Installers must be able to read the voltage, current, cable sizes and tightening torques on the side of a power distribution block for as long as it is in service. The marking goes on a flat, upright wall of black glass-filled PBT with 130 × 80 mm free, inside a dry enclosure where the wall may warm by 50 K, and it must not add more than 0.5 mm to the wall. It is put on by hand as the last step of assembly, 10,000 times a year.

Polyester film with an adhesive back suits a warm, dry wall and needs no fixing holes in the insulation. At 0.1 mm thick it adds almost nothing to the width.

The film is printed, then cut from the roll on a steel-rule die. The outline is a plain rectangle, 76.2 × 47 mm, which leaves about 27 mm at each end of the free wall and 33 mm to spare in height. Hand placing therefore needs no jig.

The corners have a 3 mm radius. Square ones would catch a finger or a cable and start to peel, and a rule bends easily to this curve.

CAD program (CadQuery, mm):

```python
"""Label."""

import cadquery as cq

LABEL_L = 76.2
LABEL_H = 47
LABEL_R = 3
LABEL_T = 0.1

result = (
    cq.Workplane("XY")
    .rect(LABEL_L, LABEL_H)
    .extrude(LABEL_T)
    .edges("|Z")
    .fillet(LABEL_R)
)
```
